We need the long side cover of a flat warehouse robot. One design must serve both sides, turned half round.

- Datum: the middle of the side, and heights above the floor. The outer skin lies 4 mm outside the frame.
- Corner covers begin 589.5 mm either side of the middle.
- The frame has a top plate with its underside at 186 mm and a floor plate with its underside at 30 mm.
- M5 fixings at ±180 and ±520 mm, 18 mm inside the skin. The upper screws come from above through the top plate. The lower ones come from below into threads in the floor plate.
- Windows, 148 x 41 mm, centred at (-250, 111), (250, 146) and (250, 77).
- A light, 224 x 34 mm, at (0, 56).
- A scanner looks along the last 90 mm at the positive end, between 60 and 100 mm.
- 400 a year.

The fixings lie under two horizontal plates, so the panel is a channel: a face with a return at top and bottom. At 400 a year I cut it by laser and bend it on the brake, from 2 mm DC01 that is then powder coated.

The face is 158 mm high. The upper return lies against the underside of the top plate, and the lower one under the floor plate. Both are 32 mm deep, which leaves 14 mm of sheet beyond the screw line.

The upper screws have no nut within reach, so that return has 6.4 mm holes for clinch nuts. The lower return has plain 5.5 mm holes.

At 1177 mm long, the panel leaves 1 mm to each corner cover. The light's opening has 0.4 mm all round. The scanner's notch is open at the end, so no strip of sheet stands in its view.

The part in OpenSCAD (millimetres):

```openscad
// Side panel. Face on z = 0, x along the body, y up; the returns go under the frame's floor and under its top.

$fn = 96;

HEIGHT = 200;
DECK_T = 6;
PLATE = 8;
SHEET = 2;
FLOOR_Z = 30;
DECK_Z = HEIGHT - DECK_T;
TOP_Z = DECK_Z - PLATE;
SEAM_Y = 589;
SEAM_GAP = 0.5;
FLANGE = 32;  // returns of the panels
FLANGE_SCREW = 18;  // screw line, from the skin
SIDE_SCREW_Y = [-520, -180, 180, 520];
SLOT_Z0 = 60;
SLOT_Z1 = 100;
NOTCH_L = 90;
SIDE_WINDOWS = [[-250, 111], [250, 146], [250, 77]];
SIDE_WINDOW = [148, 41];
LIGHT_Z = 56;
LIGHT_FRAME = [224, 34];
CLEAR_5 = 5.5;  // ISO 273 clearance hole
CLINCH_HOLE = 6.4;
half = SEAM_Y - SEAM_GAP;
eps = 0.01;

// A rectangle between its four edges.
module area(u0, u1, v0, v1, r = 0) {
    if (r > 0)
        offset(r = r)
            translate([u0 + r, v0 + r])
                square([u1 - u0 - 2 * r, v1 - v0 - 2 * r]);
    else
        translate([u0, v0])
            square([u1 - u0, v1 - v0]);
}

// Section of a sheet bent twice with inside radius t: back on v = 0 from u0 to u1, legs toward -v.
module channel(u0, u1, depth, t) {
    difference() {
        area(u0, u1, -3 * depth, 0, 2 * t);
        area(u0 + t, u1 - t, -3 * depth, -t, t);
        area(u0 - 1, u1 + 1, -4 * depth, -depth);
    }
}

module openings() {
    for (w = SIDE_WINDOWS)
        area(w[0] - SIDE_WINDOW[0] / 2, w[0] + SIDE_WINDOW[0] / 2,
             w[1] - SIDE_WINDOW[1] / 2, w[1] + SIDE_WINDOW[1] / 2, 3);
    translate([0, LIGHT_Z])
        square([LIGHT_FRAME[0] + 0.8, LIGHT_FRAME[1] + 0.8], center = true);
    area(half - NOTCH_L, half + 1, SLOT_Z0, SLOT_Z1);
}

difference() {
    rotate([90, 0, 90])
        linear_extrude(height = 2 * half, center = true)
            channel(FLOOR_Z - SHEET, TOP_Z, FLANGE, SHEET);

    translate([0, 0, -SHEET - eps])
        linear_extrude(height = SHEET + 2 * eps)
            openings();

    for (hole = [[TOP_Z, CLINCH_HOLE], [FLOOR_Z, CLEAR_5]], y = SIDE_SCREW_Y)
        translate([y, hole[0] - SHEET - eps, -FLANGE_SCREW])
            rotate([-90, 0, 0])
                cylinder(h = SHEET + 2 * eps, d = hole[1]);
}
```
